A Peltier module cools a store of samples or reagents. This part keeps damp air from the module and from the cold metal beside it.

Datum: the module's centre, on the cold face.
- Module: 40 × 40 mm, 4 mm thick, clamped between the cold face and a heat sink.
- The cold face reaches x +21 and y ±31 mm. Toward −x it runs up to the store's round wall, radius 152.5 mm about (−184, +65). Insulation level with it surrounds its other edges.
- Sink: flat, x ±30, y −104 to +46.
- Two M3 screws at (0, ±25) clamp the sink. Their force must go into the module.
- The module's leads leave at x +12 toward −y.
- The cold side lies below the dew point; the sink is warm.
- Make 1,200 a year.

The gap to seal is exactly as high as the module, 4 mm, and the clamping force belongs to the module. That calls for something soft: closed-cell foam 6 mm thick, squeezed to 4 mm. Under the sink it stays pressed against both faces and takes little of the screws' force. Toward −x it runs 3 to 44 mm past the sink's edge, where nothing presses it, so it is glued to the cold face.

The outline reaches 10 mm past the cold face on its three free sides, to x +31 and y ±41, so its joint with the insulation below is covered. The fourth side is an arc that follows the store's wall, cut 1 mm into it at radius 151.5 mm, so the foam is pushed up against the wall as it is glued down. An arc 0.5 mm clear of the wall would leave a line of cold metal bare; this one still presses if it is cut 0.5 mm short.

The module sits in a 40.4 mm square hole, 0.2 mm clear a side. A slot 6 mm wide through the middle extends that hole to y ±28.2 and clears both screws. A second 6 mm slot at x +12 runs out to the edge for the leads, and lets the ring be laid round a module already wired. Left open, this slot wouldn't seal: it is 6 mm wide and 4 mm high under the sink, which the leads don't fill, and damp air would reach the module through it. So before the sink goes on, the outer 15 mm of the slot is filled round and under the leads with neutral-cure silicone, flush with the foam. That is 10 mm over the insulation and 5 mm over the cold face, so their joint is covered here too. The sink goes on while the silicone is wet and squeezes it down to 4 mm, so the screws' force still goes into the module.

All edges are square to the sheet, so a simple knife die cuts it in one stroke.

CAD program (build123d, mm):

```python
"""Peltier frame. Foam that seals a Peltier module in, and leaves nearly all of the screws' force to it; the leads leave by the gap, which is filled round them.

The origin is on the store's axis, level with the cold face; the module's centre is at COOLER_AT. The foam is drawn unsqueezed.
"""

from build123d import *

THIN = 1.52
WELL_R = 145
JACKET_T = 6
COOLER_AT = (184, -65)
PELTIER_W = 40
PELTIER_LEAD = 12
COLD_HALF = 31
COOLER_LAGGING = 10
FRAME_T = 6
SINK_W = 60
WALL_PRESS = 1  # the arc is cut so far into the store's wall, so that the foam closes on it


def polygon(points):
    """A face with these corners that looks up."""
    area = sum(a[0] * b[1] - b[0] * a[1] for a, b in zip(points, [*points[1:], points[0]]))
    return Face(Wire.make_polygon([(*p, 0) for p in (points if area > 0 else points[::-1])]))


def rounded(points, r):
    face = polygon(points)
    return face.fillet_2d(r, face.vertices())


def pane(x0, x1, y0, y1, r=0):
    points = [(x0, y0), (x1, y0), (x1, y1), (x0, y1)]
    return rounded(points, r) if r else polygon(points)


ARC_R = WELL_R + THIN + JACKET_T - WALL_PRESS


def cold_plan(margin=0):
    """The cold face, pressed on the store's round wall, with a margin on its three free sides."""
    x, y = COOLER_AT
    with BuildSketch() as plan:
        add(pane(ARC_R / 2, x + PELTIER_W / 2 + 1 + margin, y - COLD_HALF - margin, y + COLD_HALF + margin, 2 + margin))
        Circle(ARC_R, mode=Mode.SUBTRACT)
    return plan.face()


half = PELTIER_W / 2 + 0.2
with BuildPart() as frame:
    with BuildSketch():
        add(cold_plan(COOLER_LAGGING))
        with Locations(COOLER_AT):
            add([pane(-half, half, -half, half), pane(-3, 3, -half - 8, half + 8), pane(PELTIER_LEAD - 3, PELTIER_LEAD + 3, -SINK_W, 0)], mode=Mode.SUBTRACT)
    extrude(amount=FRAME_T)

result = frame.part
```
